A spraying drone carries the board for its pumps and atomizers in a sealed box on its deck. This part closes the box from above. Sizes are from the box's centre and the joint plane.

- The box is 132 × 112 mm with 14 mm corners. Its rim carries a gasket 3 mm wide, and lies 1.6 mm below the joint plane.
- Four posts inside end level with the joint plane, at ±53 and ±45 mm. An M4 screw comes up through each and ends 7 mm above the plane.
- Leads loop up to 16 mm above the plane.
- A battery that lifts out vertically passes 70 mm behind the centre. Carrying handles stand 75 mm to each side.
- There are no vents, so the board's heat must leave through the walls.
- Chemical mist, sun and daily hosing.
- 5,000 a year.

Heat has to pass through a closed wall, and the screws arrive from below, so I want metal that takes a thread. Die-cast A380 gives both in one piece, with a top that has no holes to leak.

The lid is 29 mm high with 2 mm walls, which leaves 27 mm inside for leads that need 16. Its sides lean 3° to leave the die, and a 9 mm radius round the top sheds water.

Four bosses run down from the roof to the joint plane and are tapped M4, 10 mm deep. They land on the box's posts, so metal meets plastic there and the gasket is squeezed to the same 1.6 mm, as long as the posts aren't crushed. Between a post's 5 mm hole and the boss's edge they meet on only 25 mm². An M4 screw at its usual 3 kN would press 120 MPa on glass-filled nylon that bears about 110 when moist. So each screw is driven to 1 kN, which is 40 MPa: 0.8 N m beyond the thread's own drag. The gasket takes about a quarter of that force. The bosses taper to about 7.6 mm at the mouth, which leaves 1.8 mm of metal round the thread. Paint protects the casting from spray.

The model, in FreeCAD:

```python
"""Spray box lid, drawn in its place on the aircraft: x forward, z up. The box's centre is x = -2, y = 0, and the joint plane is z = 508."""

import math
import FreeCAD as App
import Part
from FreeCAD import Vector

BOTH = (1, -1)
PITCH = {2.5: 0.45, 3: 0.5, 4: 0.7, 5: 0.8, 6: 1, 8: 1.25, 10: 1.5}


def slope(angle):
    return math.tan(math.radians(angle))


def corners(u, v, about=(0, 0)):
    return [(about[0] + a * u, about[1] + b * v) for a in BOTH for b in BOTH]


SPRAY_BOX, SPRAY_BOX_Z, SPRAY_LID_TOP = (-68, 64, -56, 56, 14), 508, 537  # x from, to, y from, to, corner radius
SPRAY_BOX_SCREWS = corners(53, 45, (-2, 0))
SPRAY_LID_TAP, SPRAY_LID_TAP_DEPTH = 4, 10


def outline(box, z, grow=0):
    """A wire round the box with rounded corners at height z, offset outward by grow."""
    u0, u1, v0, v1, r = box
    centres = [(u1 - r, v0 + r, -90), (u1 - r, v1 - r, 0), (u0 + r, v1 - r, 90), (u0 + r, v0 + r, 180)]
    bends = []
    for x, y, first in centres:
        angles = [math.radians(first + a) for a in (0, 45, 90)]
        bends.append([Vector(x + (r + grow) * math.cos(a), y + (r + grow) * math.sin(a), z) for a in angles])
    edges = []
    for bend, following in zip(bends, bends[1:] + bends[:1]):
        edges.append(Part.Arc(*bend).toShape())
        edges.append(Part.LineSegment(bend[-1], following[0]).toShape())
    return Part.Wire(edges)


def prism(box, start, end, draft, edge, grow=0):
    """Extrudes the outline from start to end, with draft and a rounded far edge."""
    far = grow - abs(end - start) * slope(draft)
    solid = Part.makeLoft([outline(box, start, grow), outline(box, end, far)], True, True)
    return solid.makeFillet(edge, [e for e in solid.Edges if abs(e.CenterOfMass.z - end) < 1e-4])


def boss(x, y, d, start, end, draft):
    """A drafted round boss that hangs from start down to end."""
    height = start - end
    return Part.makeCone(d / 2 - height * slope(draft), d / 2, height, Vector(x, y, end))


def tap_drill(d, depth):
    """Diameter and depth of the drill that comes before the tap."""
    return round(d - PITCH[d], 2), depth + 2 * PITCH[d]


def tapped_hole(x, y, z, d, depth):
    """A tapped hole going up from z, with the drill's point."""
    drill_d, drill_depth = tap_drill(d, depth)
    thread = Part.makeCylinder(d / 2, depth, Vector(x, y, z))
    drill = Part.makeCylinder(drill_d / 2, drill_depth, Vector(x, y, z))
    point = Part.makeCone(drill_d / 2, 0, 0.3 * drill_d, Vector(x, y, z + drill_depth))
    return thread.multiFuse([drill, point]).removeSplitter()


def spray_box_lid_casting():
    lid = prism(SPRAY_BOX, SPRAY_BOX_Z, SPRAY_LID_TOP, 3, edge=9)
    lid = lid.cut(prism(SPRAY_BOX, SPRAY_BOX_Z, SPRAY_LID_TOP - 2, 3, grow=-2, edge=7))
    bosses = [boss(x, y, 9, SPRAY_LID_TOP - 1.5, SPRAY_BOX_Z, 1.5) for x, y in SPRAY_BOX_SCREWS]
    return lid.multiFuse(bosses).removeSplitter()


piece = spray_box_lid_casting()
for x, y in SPRAY_BOX_SCREWS:
    piece = piece.cut(tapped_hole(x, y, SPRAY_BOX_Z, SPRAY_LID_TAP, SPRAY_LID_TAP_DEPTH))

result = piece
Part.show(result)
```
